Two steel side walls, 678.1 mm apart, enclose the battery of a driverless truck. Four bars tie them together, and one design should serve all four places.
- Two bars stand upright, one before and one behind the battery, and stop it from tipping. The battery weighs 212 kg; in a hard stop at half of g it leans on one bar with about 1 kN, spread along it.
- A third lies flat over the battery and keeps it down.
- The bar in front of the battery and a fourth above it carry an electrical plate of about 20 kg. The plate has 7 mm holes at 321 mm either side of the middle and is 7.94 mm thick.
- The flat bar is backed by a bulkhead 26.5 mm behind the battery, and must cover the battery's edge by 20 mm.
- Number needed: 400 a year.

One flat bar does all three jobs if it has the electrical plate's threads, which simply stay empty in two of the places. It is laser cut from 12.7 mm S355, 678.1 mm long to fit between the walls, and welded at both ends. Its 50 mm width bridges the gap behind the battery and covers the battery's edge by 23.5 mm.

The leaning battery bends it across its thin side: 1 kN × 678 mm / 8 = 85 N·m, over 50 × 12.7² / 6 = 1,344 mm³, gives 63 MPa. That is counted with free ends; the welds stiffen it further.

The thickness also gives the threads their length. An M6 × 16 screw passes the 7.94 mm plate and holds over 8 mm, and its tip does not come out on the battery's side. The two M6 holes sit on the bar's centre line, so it can be welded in either way up.

The part in FreeCAD (millimetres):

```python
"""Cross bar."""

import FreeCAD as App
import Part
from FreeCAD import Vector


def both(points):
    """Points of the right half, followed by their mirror images."""
    return [*points, *[(-p[0], *p[1:]) for p in points[::-1]]]


T8 = 7.94
T13 = 12.7
FRAME_X = 347
BAY = FRAME_X - T8
CROSS_BAR_W = 50
CROSS_BAR_SCREWS = both([(321, 0)])


def holes(diameter, points):
    """Round holes through the bar. A hole of a thread's own size is tapped."""
    return [Part.makeCylinder(diameter / 2, T13 + 2, Vector(x, y, -1)) for x, y in points]


bar = Part.makeBox(2 * BAY, CROSS_BAR_W, T13, Vector(-BAY, -CROSS_BAR_W / 2, 0))
bar = bar.cut(holes(6, CROSS_BAR_SCREWS))

result = bar
Part.show(result)
```
